Five spring-driven darts in a toy robot's hand need guiding and something for their springs to push against. Heights are from the top of the catch plate that this part stands on: the 4.4 mm darts lie evenly spaced on a 9 mm radius and enter from below, with their tails at 15.4 mm when cocked; each is driven by a spring of 4 mm outside and 3.3 mm inside diameter that is then 8 mm long, pushes with 3.8 N and must stay in when the dart is gone. Catch fingers stand outside the darts, one to each, at 13.15 mm radius with 2.6 mm wide hooks that reach in to 10.4 mm radius up to 13.7 mm height, a cam that can slide down off its shaft turns above 25.3 mm, and the parts below send up a five-sided post, 3 mm high and 3.4 mm to its corners, with a screw pilot in its middle, and five 2.4 mm dowels, 2 mm high, on an 8.2 mm radius, with dowels and post corners midway between the darts; the yearly need is 100,000.

Five closed tubes on a common base guide the darts and take the springs' 5 × 3.8 = 19 N. It is one ABS moulding, with every hollow open downward so that a plain core forms it.

The bores are 5 mm at the mouth and narrow with the draft to about 4.7 mm at the cocked dart's tail, so the dart is guided best where it starts. The tubes begin at 7.6 mm outside, which leaves 1.3 mm of wall and 0.35 mm to the fingers. They end 0.2 mm under the cam, and so keep it on its shaft.

At the bottom of each bore stands a 4 mm long peg. Its root is 3.5 mm across, 0.2 mm more than the spring's nominal inside, so the end coils grip it. Springs this small vary by about ±0.1 mm in diameter: one that is 3.4 mm inside would be loose on a root of 3.39 mm, which grips a spring of nominal size, and could fly out after the dart. The 3.5 mm root grips every such spring by 0.1 to 0.3 mm and still leaves 0.15 mm between the stretched coils and the bore.

A 3.2 mm slot in each tube, open at the foot, lets the hook in. The base is 5 mm high, fits over post and dowels, and is held by one central screw.

The part in FreeCAD (millimetres):

```python
"""Barrel, about its own axis. Z is the height above the floor that the robot stands on; the top of the catch plate is at Z = 146.6."""

import math
import FreeCAD as App
import Part
from FreeCAD import Vector

WALL = 2
PIN_DRAFT = 0.6  # bosses, ribs and bores
PLAY = 0.2  # between mouldings
CLEAR_D = 2.6


def oblong(x0, x1, y0, y1):
    return [(x0, y0), (x1, y0), (x1, y1), (x0, y1)]


DARTS, DART_CIRCLE, DART_START = 5, 9, 90
HOUSING_FLOOR = 143
DART_TAIL = 162
DART_NECK = (157.3, 160.3)
BORE_D, BARREL_D, BARREL_TOP, LATCH_T = 4.8, 7.4, 171.7, 1.6
FINGER_R = 13.4
HOOK_W = 2.6
KEY_POST_R, DOWEL_CIRCLE, DOWEL_D = 3.4, 8.2, 2.5  # the post and dowels from below line up the barrel
DART_SPRING_L, DART_SPRING_WIRE, DART_SPRING_D = 8, 0.35, 4
SPRING_PRESS, SPRING_GRIP, SPRING_PEG_L = 0.2, 1.7, 4  # the press also holds a spring that is 0.1 wide


def tan(angle):
    return math.tan(math.radians(angle))


def polar(radius, angle):
    return radius * math.cos(math.radians(angle)), radius * math.sin(math.radians(angle))


def outline(points, z):
    """A closed polygon at height z."""
    corners = [Vector(x, y, z) for x, y in points]
    return Part.makePolygon(corners + corners[:1])


def peg(at, d, z0, z1, draft=0):
    """A round pin along Z, d across at z0; with draft it narrows toward z1."""
    start, length = Vector(*at, z0), z1 - z0
    if draft:
        return Part.makeCone(d / 2, d / 2 - length * tan(draft), length, start)
    return Part.makeCylinder(d / 2, length, start)


def ring_of(count, radius, start=0):
    return [polar(radius, start + 360 * k / count) for k in range(count)]


DART_ANGLES = [DART_START + 360 * k / DARTS for k in range(DARTS)]
BORES = ring_of(DARTS, DART_CIRCLE, DART_START)
LATCH_Z = HOUSING_FLOOR + WALL
BARREL_Z = LATCH_Z + LATCH_T
KEY_POST_TOP = BARREL_Z + 3
DOWELS = ring_of(DARTS, DOWEL_CIRCLE, DART_START + 180 / DARTS)


def key_post(grow, z0, z1):
    points = ring_of(DARTS, KEY_POST_R + grow, DART_START + 180 / DARTS)
    return Part.Face(outline(points, z0)).extrude(Vector(0, 0, z1 - z0))


def hook_ways(z0, z1, reach):
    half, lean = HOOK_W / 2 + 0.3, (z1 - z0) * tan(PIN_DRAFT)
    foot = outline(oblong(DART_CIRCLE, reach, -half, half), z0)
    head = outline(oblong(DART_CIRCLE + lean, reach - lean, -half + lean, half - lean), z1)
    way = Part.makeLoft([foot, head], True, True)
    return [way.rotated(Vector(0, 0, 0), Vector(0, 0, 1), angle) for angle in DART_ANGLES]


seat, grip = DART_TAIL + DART_SPRING_L, (DART_SPRING_D + SPRING_PRESS) / 2 - DART_SPRING_WIRE

barrel = peg((0, 0), 2 * DART_CIRCLE + 3.6, BARREL_Z, KEY_POST_TOP + WALL, PIN_DRAFT)
barrel = barrel.multiFuse([peg(at, BARREL_D + PLAY, BARREL_Z, BARREL_TOP, PIN_DRAFT) for at in BORES]).removeSplitter()

for at in BORES:
    barrel = barrel.cut(peg(at, BORE_D + PLAY, BARREL_Z - 0.1, seat, PIN_DRAFT))
for way in hook_ways(BARREL_Z - 1, DART_NECK[1] + 0.4, FINGER_R + 1):
    barrel = barrel.cut(way)

barrel = barrel.cut(key_post(0.12, BARREL_Z - 1, KEY_POST_TOP + 0.2))
barrel = barrel.cut(peg((0, 0), CLEAR_D, BARREL_Z, BARREL_TOP))
for at in DOWELS:
    barrel = barrel.cut(peg(at, DOWEL_D, BARREL_Z - 0.1, KEY_POST_TOP + WALL + 0.1, PIN_DRAFT))

# each spring's closed end is forced over a peg
spring_pegs = []
for at in BORES:
    spring_pegs.append(peg(at, 2 * grip, seat - SPRING_GRIP, seat + 0.5))
    spring_pegs.append(Part.makeCone(grip - 0.5, grip, SPRING_PEG_L - SPRING_GRIP, Vector(*at, seat - SPRING_PEG_L)))
barrel = barrel.multiFuse(spring_pegs).removeSplitter()

result = barrel
Part.show(result)
```
